This is the left flank of a driverless truck's body. It comes off sideways by itself, as the service door to what lies behind. Use x outward from the truck's centre, y forward from the fork heel and z from the floor.

The body's outline runs along x = 400 from y = 65, turns an 80 mm corner, and slants 11 degrees to a front face at y = 458, easing into it at x = 193 with a 600 mm radius. Below, a skirt ends at z = 223. The roof is flat at z = 1330 to y = 290, then falls forward at 40 degrees. In front, the neighbouring cover's seam passes x, z = (352, 1225), (152, 1052), (111, 730), (99, 420), (360, 214), rounded 70, 1,500 and 70 mm at the middle three.

Frame threads M6 lie at y = 160 and 325, z = 280 and 980, in faces at x = 398 that the sheet rests on; a 22 mm stop button sits at y = 260, z = 1208. A mast upright begins at y = 70. Two ribs, made as separate pieces, are welded inside the flank at z = 500 and 840; as it slides on, their hooks go behind a tube of the front cover and keep the front seam shut. 200 yearly.

The flank must come off sideways by itself, so its edges clear the frame in that direction, and all its screws are reached from outside. Four 6.6 mm holes match the frame's threads.

I use 2 mm DC01 sheet. It rolls and bends cleanly, takes paint well, and is stiff enough over this height because the piece wraps round a corner and carries two ribs inside. At 200 a year, laser cutting, one brake bend and rolling need no dedicated press tool.

The rear edge turns in by 16 mm at y = 65. This lip stiffens the long free edge, hides it from hands at the fork side, and stays 3 mm clear of the upright. The lower edge starts at z = 225 and the front edge follows the neighbour's curve at half the gap, so a 2 mm seam runs along both. Along the slope the top is trimmed 0.5 mm under the roof line. A 22.3 mm hole takes the stop button.

CAD program (CadQuery, mm):

```python
"""Plain side cover. It is drawn on the +x side and mirrored at the end, so the finished piece lies at x = -400 and outward is -x."""

import math
import cadquery as cq

MAST_Y, MAST_TOP = 130, 1330
BODY_X, FRONT_Y, COVER_T, COVER_Y0, COVER_LIP = 400, 458, 2, 65, 16
BOW_X, BOW_R, BOW_ANGLE, CORNER_R = 193, 600, 11, 80
RIDGE_Y, SLOPE, SEAM = 290, 40, 2
SKIRT_TOP = 223
WAIST = [(352, 1225), (152, 1052, 70), (111, 730, 1500), (99, 420, 70), (360, 214)]  # the hourglass seam: x, z, radius
COVER_SCREWS = [(y, z) for y in (160, 325) for z in (280, 980)]  # their heads are painted like the covers
SIDE_STOP = (260, 1208)
BUTTON_HOLE = 22.3
BUMPER_X = 445
BUMPER_Y = 485
CLEAR = {3: 3.4, 4: 4.5, 5: 5.5, 6: 6.6, 8: 9, 10: 11, 12: 13.5}
Z = cq.Vector(0, 0, 1)


def sin(degrees):
    return math.sin(math.radians(degrees))


def cos(degrees):
    return math.cos(math.radians(degrees))


def tan(degrees):
    return math.tan(math.radians(degrees))


def outline(corners):
    """A sketch through corners (x, y) or (x, y, radius), counterclockwise."""
    points = [c[:2] for c in corners]
    sketch = cq.Sketch().polygon([*points, points[0]])
    for x, y, radius in (c for c in corners if len(c) == 3):
        sketch = sketch.vertices(cq.selectors.NearestToPointSelector((x, y, 0))).fillet(radius).reset()
    return sketch


def beside(path, distance):
    """The path of corners that runs at a distance to the left of this one."""
    points, moved = [cq.Vector(*c[:2]) for c in path], []
    for k, corner in enumerate(path):
        before = (points[max(k, 1)] - points[max(k, 1) - 1]).normalized()
        after = (points[min(k + 1, len(path) - 1)] - points[min(k + 1, len(path) - 1) - 1]).normalized()
        at = points[k] + Z.cross(before + after) * (distance / (1 + before.dot(after)))
        moved.append((at.x, at.y, *[r - math.copysign(1, before.cross(after).z) * distance for r in corner[2:]]))
    return moved


CORNER_Y = FRONT_Y - (BODY_X - BOW_X) * tan(BOW_ANGLE)
PLAN = [(BODY_X, CORNER_Y, CORNER_R), (BOW_X, FRONT_Y, BOW_R)]  # the body's outline from the side round to the front


def slope_z(y, below=0):
    return MAST_TOP - (y - RIDGE_Y) * tan(SLOPE) - below / cos(SLOPE)


def skin(path, thickness, keep, opening):
    """Sheet that stands on the path, trimmed on its outer face, so that its edges are square to it."""
    block = cq.Workplane("XY").placeSketch(outline(path)).extrude(MAST_TOP * 1.1)
    # leave out the ends and the face that closes the path
    walls = [f for f in block.faces().vals() if abs(f.normalAt().z) < 0.5 and f.normalAt().x > -0.1]
    pieces = []
    for wall in walls:
        for face in wall.intersect(keep).cut(opening).Faces():
            center = face.Center()
            outward = face.normalAt().dot(center - cq.Vector(0, MAST_Y, center.z)) > 0
            pieces.append(face.thicken(-thickness if outward else thickness))
    return pieces[0].fuse(*pieces[1:]).clean()


def under_the_panel(low):
    return (
        cq.Workplane("YZ")
        .polyline([
            (0, low),
            (FRONT_Y + 10, low),
            (FRONT_Y + 10, slope_z(FRONT_Y + 10, 0.5)),
            (RIDGE_Y - 0.5 / sin(SLOPE), MAST_TOP),
            (0, MAST_TOP),
        ])
        .close()
        .extrude(BUMPER_X)
        .val()
    )


def hourglass(grown):
    """The +x half of the hourglass."""
    half = beside(WAIST, grown)
    return (
        cq.Workplane("XZ", origin=(0, BUMPER_Y, 0))
        .placeSketch(outline([*reversed(half), (0, half[0][1]), (0, half[-1][1])]))
        .extrude(BUMPER_Y - CORNER_Y + 15)
        .val()
    )


def side_cover():
    path = [(BODY_X - COVER_LIP, COVER_Y0), (BODY_X, COVER_Y0, 2 * COVER_T), *PLAN, (50, FRONT_Y)]
    sheet = skin(path, COVER_T, under_the_panel(SKIRT_TOP + SEAM), hourglass(SEAM / 2))
    return (
        cq.Workplane("YZ", origin=(BODY_X, 0, 0))
        .newObject([sheet])
        .pushPoints([SIDE_STOP])
        .circle(BUTTON_HOLE / 2)
        .cutBlind(-COVER_T)
        .pushPoints(COVER_SCREWS)
        .circle(CLEAR[6] / 2)
        .cutBlind(-COVER_T)
    )


result = side_cover().mirror("YZ")
```
